- Rear end of a stepper motor that carries its own controller on top. Datum: motor axis at the stator's rear face; z rearward, y up.
- Stator: 56.4 mm square with notched corners, a locating ring 43 across and 1.5 high, coil ends 4.5 high.
- Bearing 22 × 7 from z 2.5, with a wave washer behind it that needs 0.6.
- Four M3 tie screws at x ±12, y ±21.7.
- Sensor board on two M3 screws at x ±15.5, y 0, its face at z 20.5.
- Flat rear cover on four M3 screws at x ±24.3, y ±14.7.
- Controller on the flat top at y 28.2: M3 at z 3.8, x ±15.2, and z 25.5, x ±6.5; M3 earth post at z 25.5, x 0.
- Five leads run from coils and sensor up through the top, in an opening 10 × 24 centred at z 17.
- Torque 1.0 N m; 4,000 a year.

One casting carries the bearing, the sensor and the controller, so none of them needs a bracket. It is die-cast in A380 and milled from the stator side, from the rear and from the top.

A bulkhead 3 mm thick, from z 5.5 to 8.5, splits it. In front is room for the coil ends; behind is the sensor's chamber, with 2.5 mm walls. The tie screws' heads bear on this bulkhead, and a window 13 × 5 in it lets the phase wires through.

The stator's ring fits a 43.02 bore, cut from the same side as the bearing seat, so rotor and stator share an axis. The seat ends at z 10.1, which leaves the washer its 0.6 mm. Two tapered posts carry the board. The length is 29.5 mm: the rear controller threads at z 25.5 then keep 2.5 mm of metal behind them. The outside follows the stator's notched square, and of its four sides only the top is milled flat.

The model, in CadQuery:

```python
"""Rear housing."""

import math
import cadquery as cq

STOCK = 0.5  # on cast faces that are machined
STEP_R = 0.5
LEAD_IN = 0.3
PITCH = {3: 0.5, 4: 0.7, 5: 0.8}
CLEAR = {2.2: 2.4, 3: 3.4, 4: 4.5, 5: 5.5}
RUN_OUT = 3  # pitches of drilled hole under a thread
DRILL_POINT = 140
SIZE = 60
DRIVE_CAP_L = 21
BEARING_D = 22
BEARING_W = 7
HOUSING_L = 46
MOTOR_W = 56.4
LOBE_W, NOTCH_R = 37.2, 4.5
SHIELD_L = 10
STACK_L = 32.5
REAR_L = 29.5
MOTOR_X = -DRIVE_CAP_L - HOUSING_L
REAR_X = MOTOR_X - SHIELD_L - STACK_L
REAR_SCREWS = [(a * 24.3, b * 14.7) for a, b in ((1, 1), (-1, 1), (-1, -1), (1, -1))]
TIE_SCREWS = [(a * 12, b * 21.7) for a, b in ((1, 1), (-1, 1), (-1, -1), (1, -1))]
COIL_ROOM_D = 42
STATOR_PILOT_D = 43
STATOR_PILOT_L = 1.5
BEARING_BOSS_D = 27.5
REAR_SEAT = 2.5
WAVE_GAP = 0.6
BULKHEAD, REAR_BOSS_END = (5.5, 8.5), 12
WIRE_WINDOW_Y = 17.5
ENCODER_POSTS = [(-15.5, 0), (15.5, 0)]
ENCODER_Z = 20.5
BOX_X = -108
FRAME_THREADS = [(-5.3, 15.2, 4.3), (-27, 6.5, 6.5)]  # x, y and tapped depth of each pair
OPENING_X, OPENING_L, OPENING_W, OPENING_R, OPENING_DEPTH = -18.5, 10, 24, 3.5, 6
REAR_THREAD = 6.5
EARTH_POST = (FRAME_THREADS[1][0], 0)


def level(z):
    return cq.Workplane("XY", origin=(0, 0, z))


def placed(workplane, points, shape):
    """Copies of the shape at points of the workplane."""
    return workplane.pushPoints(points).eachpoint(lambda loc: shape.moved(loc), True)


def turned(outline, radius=0):
    """A solid of revolution about z from (diameter, z) corners; those between its ends are rounded by radius."""
    points = [(d / 2, z) for d, z in outline]
    section = cq.Sketch().polygon(points + points[:1])
    if radius:
        section = section.reset().vertices("not (<Y or >Y)").fillet(radius).reset()
    return cq.Workplane("XZ").placeSketch(section).revolve(360, (0, 0, 0), (0, 1, 0))


def blind_hole(d, depth, core, end):
    """A hole down from z = 0 that is drilled at core, with the drill's point, and then opened to d."""
    point = core / 2 / math.tan(math.radians(DRILL_POINT / 2))
    return turned([(0, 0), (d, 0), (d, -depth), (core, -depth), (core, -end), (0, -end - point)])


def tapped(d, depth):
    return blind_hole(d, depth, d - PITCH[d], depth + RUN_OUT * PITCH[d]).val()


def bored(d, mouth, floor):
    """A flat-bottomed seat with a lead-in at its mouth."""
    lead = math.copysign(LEAD_IN, floor - mouth)
    return turned([(0, mouth), (d + 2 * LEAD_IN, mouth), (d, mouth + lead), (d, floor), (0, floor)])


def drafted(sketch, z0, z1, angle, radius=0):
    """The sketch at z0, drawn to z1 with its sides leaning in, and rounded there by radius."""
    body = level(z0).placeSketch(sketch).extrude(z1 - z0, taper=angle)
    if radius:
        body = body.faces(">Z" if z1 > z0 else "<Z").edges().fillet(radius)
    return body


def rounded(length, width, radius, at=(0, 0)):
    outline = cq.Sketch().rect(length, width).reset().vertices().fillet(radius).reset()
    return outline.moved(cq.Location((at[0], at[1], 0)))


def motor_section(wall=0, stock=0):
    """The motor's square with its notched corners, less a wall, with stock on its top."""
    return (
        cq.Sketch()
        .rect(MOTOR_W - 2 * wall, LOBE_W - 2 * wall)
        .push([(0, stock / 2)])
        .rect(LOBE_W - 2 * wall, MOTOR_W - 2 * wall + stock)
        .reset()
        .clean()
        .vertices("not (<X or >X or <Y or >Y)")
        .fillet(NOTCH_R + wall)
        .reset()
        .vertices("<X or >X or <Y or >Y")
        .fillet(1.5)
        .reset()
    )


def encoder_room():
    """The encoder's room, with bosses for the cover and the controller."""
    outline = (
        level(0)
        .placeSketch(motor_section(2.5))
        .extrude(-1)
        .cut(level(0).pushPoints(REAR_SCREWS).circle(3.4).extrude(-1))
        .cut(level(0).placeSketch(rounded(18.6, 9, 1, (0, MOTOR_W / 2))).extrude(-1))
        .faces(">Z")
        .wires()
        .toPending()
        .offset2D(-1.2)
        .offset2D(1.2)
    )
    return cq.Sketch().face(outline.val())


def rear_housing_casting():
    end, boss, floor = REAR_L + STOCK, REAR_SEAT - 0.5, REAR_SEAT + BEARING_W + WAVE_GAP - STOCK
    post = cq.Solid.makeCone(3.3, 2.8, ENCODER_Z - BULKHEAD[1])
    return (
        drafted(motor_section(0, STOCK + 0.2), -STOCK, end, 0.6)
        .cut(drafted(encoder_room(), end, BULKHEAD[1], 1.5, STEP_R))
        .union(turned([(0, BULKHEAD[1]), (BEARING_BOSS_D + 0.5, BULKHEAD[1]), (BEARING_BOSS_D, REAR_BOSS_END), (0, REAR_BOSS_END)]))
        .union(placed(level(BULKHEAD[1]), ENCODER_POSTS, post))
        .cut(turned([(0, -STOCK), (COIL_ROOM_D + 0.2, -STOCK), (COIL_ROOM_D - 0.5, BULKHEAD[0]), (BEARING_BOSS_D + 0.5, BULKHEAD[0]), (BEARING_BOSS_D, boss),
                     (BEARING_D - 0.6, boss), (BEARING_D - 1.4, floor), (15.4, floor), (15, REAR_BOSS_END), (0, REAR_BOSS_END)], STEP_R))
        .cut(drafted(rounded(13, 5, 2.4, (0, WIRE_WINDOW_Y)), BULKHEAD[1], BULKHEAD[0], 4))
    )


top = cq.Plane(origin=(0, MOTOR_W / 2, REAR_X - BOX_X), xDir=(0, 0, -1), normal=(0, 1, 0))  # under the controller's middle
housing = (
    rear_housing_casting()
    .intersect(cq.Workplane("XY", origin=(0, MOTOR_W / 2 - SIZE, 0)).box(SIZE, SIZE, REAR_L, centered=(True, False, False)))
    .cut(bored(STATOR_PILOT_D + 0.02, 0, STATOR_PILOT_L + 0.3))
    .cut(bored(BEARING_D, REAR_SEAT - 0.5, REAR_SEAT + BEARING_W + WAVE_GAP))
    .cut(level(0).pushPoints(TIE_SCREWS).circle(CLEAR[3] / 2).extrude(REAR_L))
    .cut(placed(level(REAR_L), REAR_SCREWS, tapped(3, REAR_THREAD)))
    .cut(placed(level(ENCODER_Z), ENCODER_POSTS, tapped(3, REAR_THREAD)))
)
for x, y, depth in FRAME_THREADS:
    housing = housing.cut(placed(cq.Workplane(top), [(x, -y), (x, y)], tapped(3, depth)))
housing = housing.cut(placed(cq.Workplane(top), [EARTH_POST], tapped(3, FRAME_THREADS[1][2])))
housing = housing.cut(
    cq.Workplane(top).placeSketch(rounded(OPENING_L, OPENING_W, OPENING_R, (OPENING_X, 0))).extrude(-OPENING_DEPTH)
)

result = housing
```
